Each wheel of a 100 t rail cart runs between two bearing housings, all alike, that bolt up against flat pads. The pad's packing ends 170 mm above the axle; two M24 bolts stand 205 mm before and behind it. The bearing is 130 x 230 x 64 mm and carries up to 202 kN upward and 33 kN along the axle. From the wheel's middle, the bearing starts at 109 mm, the bolts lie at 132 mm and the wheel's face at 82.5 mm. Outside the bearing come a 5 mm ring with 0.5 mm of play (the housing nearer the cart's middle has no ring, and its bearing starts at 111.75 mm, to float by 2.75 mm each way) and a gasketed cover with a 17 mm spigot and six M12 bolts on a 262 mm circle. A 170 x 200 x 12 seal faces the wheel. In the outer housing a 25 x 14 x 80 key, lying along the axle, fits the foot's middle; at the inner one setting screws push the foot's ends, 500 mm apart. An M10x1 nipple sits in the side. Grease, rain; 160 a year.

A round barrel with a broad foot suits sand casting, and ductile iron takes shocks that grey iron might not. The barrel's radius is 150 mm, so about 35 mm of wall surrounds the bearing. The foot is 500 x 50 mm. The load passes through it in compression, and the bolts only hold.

The box is 103 mm wide and parts at mid-width, with 1.5 degrees of draft each way. A core forms the bore. Foot and cover face are milled, and the bearing's seat is bored to 230 H7. It is 86 mm deep, for bearing, ring, play and spigot.

The shoulder, 15 mm wide, takes thrust: 33,000 / 10,100 mm² = 3.3 MPa. Behind it the seal is pressed in from the grease's side against a 4 mm rim, so pressure can't push it out.

Lands milled 3 mm into the foot seat the washers square. A side hole leads grease to the bearing's groove. Every box has the key's seat, so one casting serves both places.

The part in FreeCAD (millimetres):

```python
"""Axle box. The origin lies on the axle at the box's mid-width, 143.5 mm from the wheel's middle; X points up, and Z away from the wheel."""

import math
import FreeCAD as App
import Part
from FreeCAD import Vector

COLLAR_D = 170
BEARING_D = 230
BOX_IN, BOX_OUT, BOX_R, BOX_H, BOX_DRAFT = 92, 195, 150, 170, 1.5
BOX_MID, BOX_W = (BOX_IN + BOX_OUT) / 2, BOX_OUT - BOX_IN
SHOULDER_U = 109
FOOT_L, FOOT_T, FOOT_BOLT_Y, FOOT_BOLT_U, FOOT_HOLE = 500, 50, 205, 132, 26
LAND_Y, LAND_R, LAND_DEPTH = 178, 40, 3  # milled lands for the washers on the foot
SEAL_D = 200
RETAINER_T, RETAINER_GAP = 4, 3  # each seal is pressed in from the grease's side, up to a rim that keeps it there and clears the shaft
COVER_BOLT_R, COVER_BOLTS, COVER_TAP = 131, 6, 26
COVER_HOLES = [(COVER_BOLT_R * math.cos(a), COVER_BOLT_R * math.sin(a)) for a in ((k + 0.5) * math.tau / COVER_BOLTS for k in range(COVER_BOLTS))]
NIPPLE_TAP = 10
CHUCK_HOLE, BOX_CLAMPS = 9, [(BOX_H - FOOT_T / 2, e * 160) for e in (-1, 1)]  # clamping holes in the foot
SHEAR_KEY = (25, 14, 80)
KEY_PLAY = 0.4


def section(corners):
    """The half section (radius, z) of a round piece."""
    points = [Vector(r, 0, z) for r, z in corners]
    return Part.Face(Part.makePolygon(points + points[:1]))


def key_sketch(key, x, play=0):
    """The key's slot, lengthwise along Z, in the plane at x."""
    r = key[0] / 2
    end = key[2] / 2 + play
    c = end - r
    a, b = Vector(x, -r, c), Vector(x, r, c)
    d, e = Vector(x, r, -c), Vector(x, -r, -c)
    curves = [
        Part.Arc(a, Vector(x, 0, end), b),
        Part.LineSegment(b, d),
        Part.Arc(d, Vector(x, 0, -end), e),
        Part.LineSegment(e, a),
    ]
    return Part.Face(Part.Wire([curve.toShape() for curve in curves]))


def box_sketch(z, stock=0):
    """Outline of an axle box's barrel and foot at height z, drawn in by the draft from the parting line at z = 0."""
    inset = abs(z) * math.tan(math.radians(BOX_DRAFT))
    under, end, back = BOX_H - FOOT_T, FOOT_L / 2, BOX_H + stock
    inner, outer = 14, 10  # radii between barrel and foot, and at the foot's ends
    barrel_r, inner_r, outer_r = BOX_R - inset, inner + inset, outer - inset

    # centres of the roundings
    ix = under - inner
    iy = math.sqrt((BOX_R + inner) ** 2 - ix ** 2)
    ox, oy = under + outer, end - outer
    turn = math.atan2(iy, ix)
    middle = (turn - math.pi) / 2

    side = [
        (back, end - inset),
        (ox, end - inset),
        (ox - outer_r * math.sqrt(0.5), oy + outer_r * math.sqrt(0.5)),
        (under + inset, oy),
        (under + inset, iy),
        (ix + inner_r * math.cos(middle), iy + inner_r * math.sin(middle)),
        (barrel_r * math.cos(turn), barrel_r * math.sin(turn)),
    ]
    p = [Vector(x, y, z) for x, y in side]
    q = [Vector(x, -y, z) for x, y in side]
    curves = [
        Part.LineSegment(p[0], p[1]),
        Part.Arc(p[1], p[2], p[3]),
        Part.LineSegment(p[3], p[4]),
        Part.Arc(p[4], p[5], p[6]),
        Part.Arc(p[6], Vector(-barrel_r, 0, z), q[6]),
        Part.Arc(q[6], q[5], q[4]),
        Part.LineSegment(q[4], q[3]),
        Part.Arc(q[3], q[2], q[1]),
        Part.LineSegment(q[1], q[0]),
        Part.LineSegment(q[0], p[0]),
    ]
    return Part.Wire([curve.toShape() for curve in curves])


BOX_BORE = BEARING_D + 0.02  # H7
BOX_SHOULDER, BOX_BOLT_Z = SHOULDER_U - BOX_MID, FOOT_BOLT_U - BOX_MID
BOX_MOUTH, BOX_SEAL_Z = COLLAR_D + 2 * RETAINER_GAP, RETAINER_T - BOX_W / 2

half, bore, seal, mouth = BOX_W / 2, BOX_BORE / 2, SEAL_D / 2, BOX_MOUTH / 2
stock = 6
box = Part.makeLoft([box_sketch(z, stock) for z in (-half, 0, half)], True, True)
box = box.cut(Part.makeBox(2 * stock, FOOT_L + 2 * stock, BOX_W + 2 * stock,
                           Vector(BOX_H, -FOOT_L / 2 - stock, -half - stock)))

hollow = section([(0, -half), (mouth, -half), (mouth, BOX_SEAL_Z), (seal, BOX_SEAL_Z), (seal, BOX_SHOULDER - 1), (seal + 1, BOX_SHOULDER),
                  (bore, BOX_SHOULDER), (bore, half - 1), (bore + 1, half), (0, half)])
box = box.cut(hollow.revolve(Vector(0, 0, 0), Vector(0, 0, 1), 360))

for x, y in COVER_HOLES:
    box = box.cut(Part.makeCylinder(12 / 2, COVER_TAP, Vector(x, y, half - COVER_TAP)))

land_x = BOX_H - FOOT_T + LAND_DEPTH - LAND_R
for e in (-1, 1):
    a = Vector(land_x + LAND_R, e * LAND_Y, -half)
    b = Vector(land_x - LAND_R, e * LAND_Y, -half)
    c = Vector(land_x - LAND_R, e * (FOOT_L - LAND_Y), -half)
    d = Vector(land_x + LAND_R, e * (FOOT_L - LAND_Y), -half)
    land = Part.Wire([
        Part.Arc(a, Vector(land_x, e * (LAND_Y - LAND_R), -half), b).toShape(),
        Part.LineSegment(b, c).toShape(),
        Part.LineSegment(c, d).toShape(),
        Part.LineSegment(d, a).toShape(),
    ])
    box = box.cut(Part.Face(land).extrude(Vector(0, 0, BOX_W)))

for e in (-1, 1):
    box = box.cut(Part.makeCylinder(FOOT_HOLE / 2, FOOT_T, Vector(BOX_H, e * FOOT_BOLT_Y, BOX_BOLT_Z), Vector(-1, 0, 0)))

box = box.cut(key_sketch(SHEAR_KEY, BOX_H, KEY_PLAY).extrude(Vector(-SHEAR_KEY[1] / 2 - KEY_PLAY, 0, 0)))

# grease way to the bearing's groove
for diameter, depth in ((10, NIPPLE_TAP), (5, BOX_R - bore + 2)):
    box = box.cut(Part.makeCylinder(diameter / 2, depth + 1, Vector(0, BOX_R + 1, 0), Vector(0, -1, 0)))

for x, y in BOX_CLAMPS:
    box = box.cut(Part.makeCylinder(CHUCK_HOLE / 2, BOX_W + 2, Vector(x, y, -half - 1)))

result = box
Part.show(result)
```
